The fixed core of a contactor's AC magnet is a U made of two equal halves, with a 0.1 mm brass shim between them. Design the half.

Positions from the middle of the shim and the core's underside:
- Armature: its pole, 21 mm wide, is centred at 22 mm and lands at a height of 48.5 mm. The faces must meet fully.
- Coil: 2,670 turns on 380 V, 50 Hz. Its opening, 26 mm wide and 29 mm across, is centred at 22 mm and starts 23.5 mm up. Peak flux density: at most 1.4 T.
- Shading ring: brass, with two sides 1.8 mm wide and 1.6 mm thick at 13 mm centres, held below the pole face.
- Retainer: a pocket from 32.5 to 40.8 mm, 23 mm across, with its roof 8.5 mm up, holds the core down on rubber.
- Plates: 1 mm steel, one on each side, 17 mm high where they cross the shim. They tie the two halves together; in each half their 4.1 mm rivet holes lie at 6.5 and 22 mm, 10.5 mm up, and at 22 mm, 37.5 mm up.
- The armature strikes 300 times an hour.

24,000 halves a year.

Alternating flux would heat solid steel, so the half is a stack of 0.5 mm electrical sheets, stamped to one outline and riveted through three holes.

The leg is 22 mm wide and the stack 22 mm thick, of which about 97% is steel and the rest coating and air: 469 mm2. Peak flux density is then 380 / (4.44 x 50 x 2,670 x 0.000469) = 1.37 T. A leg only as wide as the armature's pole, 21 mm, would have 448 mm2 and run at 1.43 T, 2% over the limit. The extra millimetre lies on the inner side, where the coil's opening still leaves 1.5 mm, and the armature's pole lands wholly on the face.

The yoke is also 22 mm high, so the flux finds the same section all the way but for the rivet holes and the ring's slots, and it ends 1.5 mm below the coil. The shim is 21 mm high; in the yoke's top millimetre the gap is air. At a hole the sheets narrow to 17.9 mm. The steel rivet carries part of the flux, but over those few millimetres the sheets run above 1.4 T, as in any core riveted through its legs. At the floor of the slots only 17 mm of steel is left, and brass carries no more flux than air: over the last 2.5 mm below the face the sheets also run above 1.4 T, up to 1.37 x 22 / 17 = 1.8 T, as in any pole slotted for a shading ring.

Since the shim provides the gap that lets the armature go, the pole face can be ground flat in one pass and meet the armature fully. The steel plates bridge that gap with only 34 mm2, so they saturate at a pull of a few newtons, which the contactor's springs overcome.

Two dovetail slots cross the face, 2.5 mm deep. Their 2 mm mouths admit the ring's 1.8 mm sides; caulked out toward the 2.5 mm floor, the brass cannot lift.

A lug at the foot, 8 mm long and 8.5 mm high, fits under the retainer. It belongs to the same outline, so nothing has to be fixed to the stack for it.

The part in build123d (millimetres):

```python
"""Core. One leg with half the yoke and a lug.

The sketch's x counts from the middle of the shim. Heights count from the underside
of the contactor's bar, 16.5 mm below the core's; LEGS_Y and CORE_Y from the bar's middle."""

from build123d import *

BAR_T = 10
RIVET_HOLE = 4.1
MAGNET_W = 22
CHANNEL_T = 3
PAD_T = 3.5
LEG, LEGS_Y, POLE_Z = 21, (-86, -42), 65  # the armature's legs: their width and front faces
CORE_LEG = 22  # the core's leg, wider on its inner side, and the yoke's height: keeps the flux below 1.4 T
CORE_Y, CORE_Z, LUG_L, LUG_H = (sum(LEGS_Y) + LEG) / 2, BAR_T + CHANNEL_T + PAD_T, 8, 8.5
CORE_RIVETS = [(6.5, CORE_Z + LEG / 2), (22, CORE_Z + LEG / 2), (22, 54)]  # from the core's middle
RESIDUAL_GAP = 0.1
SHADED = 11
SLOT_MOUTH, SLOT_FLOOR, SLOT_DEPTH = 2, 2.5, 2.5  # dovetails for the shading rings
CUT = Mode.SUBTRACT
SIDES = (-1, 1)


def outline(corners):
    """A face through corners (x, y), rounded where one has a radius (x, y, r)."""
    with BuildSketch() as face:
        Polygon(*[corner[:2] for corner in corners], align=None)
        for x, y, radius in (corner for corner in corners if len(corner) == 3):
            fillet(face.vertices().sort_by_distance((x, y, 0))[0], radius)
    return face.sketch


def mirrored(half):
    """The corners of a symmetric outline from those on the +x side."""
    return half + [(-x, *rest) for x, *rest in reversed(half) if x]


CORE_REACH = CORE_Y - LEGS_Y[0]  # from the core's middle to the outside of a leg
RING_Y, RING_Z, RING_SPAN = CORE_REACH - LEG / 2, POLE_Z - SLOT_DEPTH, SHADED + SLOT_MOUTH
SLOT_LEAN = (SLOT_FLOOR - SLOT_MOUTH) / SLOT_DEPTH / 2


def dovetails(height):
    """The two slots across a pole, from their floor up to a height."""
    slot = mirrored([(SLOT_FLOOR / 2, 0), (SLOT_FLOOR / 2 - SLOT_LEAN * height, height)])
    return [[(y + s * RING_SPAN / 2, z) for y, z in slot] for s in SIDES]


stock = 0

inner, lug, joint = CORE_REACH - CORE_LEG, CORE_REACH + LUG_L, RESIDUAL_GAP / 2
with BuildPart() as core:
    with BuildSketch():
        add(outline([(joint, CORE_Z), (lug, CORE_Z), (lug, CORE_Z + LUG_H), (CORE_REACH, CORE_Z + LUG_H), (CORE_REACH, POLE_Z + stock),
                     (inner, POLE_Z + stock), (inner, CORE_Z + CORE_LEG, 2), (joint, CORE_Z + CORE_LEG)]))
        add([Pos(RING_Y, RING_Z) * outline(slot) for slot in dovetails(SLOT_DEPTH + 1)], mode=CUT)
        with Locations(*CORE_RIVETS):
            Circle(RIVET_HOLE / 2, mode=CUT)
    extrude(amount=MAGNET_W / 2, both=True)

result = core.part
```
